Each of a cabinet's two doors presses a safety switch as it shuts, and this part holds that switch on the frame. Datum: the switch's axis, which points forward at the door. The switch has an M12 threaded bush with a thin nut, 18 mm across flats; its body behind is 49 mm wide and 17.5 mm high. The seat for the nut must lie 10 mm behind the cabinet's front. Above, the frame's folded 1.5 mm steel lip ends 15 mm over the axis, with its front face 12 mm behind the cabinet's front. A door seal is stuck on that lip from 19.5 mm over the axis upward. The plunger pushes back with about 10 N. The switch must not shift, since it stops the machine. 1,600 a year, two per cabinet.

The 2 mm between the lip's face and the nut's seat gives the thickness: a flat plate of 2 mm S235, laid on the front of the lip and welded there. No bend is needed, and the laser cuts the outline and the 12.5 mm hole in one go.

The tab reaches 19 mm above the axis. It overlaps the lip by 4 mm for the weld and stops half a millimetre short of the door seal. Below, it reaches 15 mm, with 6 mm corner radii. The width of 30 mm gives the nut a full seat and the weld some length.

The plunger's 10 N act 15 mm under the lip's edge: 150 N mm over a section of 30 x 2 mm is 7.5 MPa, so the switch stays where it was set.

The part in FreeCAD (millimetres):

```python
"""Interlock tab."""

import FreeCAD as App
import Part
from FreeCAD import Vector

TAB = (30, 15, 19)
TAB_T = 2


def corners(shape, y):
    """The two upright edges at the ends of the side at y."""
    return [
        e for e in shape.Edges
        if abs(abs(e.CenterOfMass.x) - width / 2) < 0.01 and abs(e.CenterOfMass.y - y) < 0.01
    ]


width, below, above = TAB
part = Part.makeBox(width, below + above, TAB_T, Vector(-width / 2, -below, -TAB_T))
part = part.makeFillet(6, corners(part, -below))
part = part.makeFillet(1, corners(part, above))
part = part.cut(Part.makeCylinder(12.5 / 2, TAB_T + 2, Vector(0, 0, -TAB_T - 1)))

result = part
Part.show(result)
```
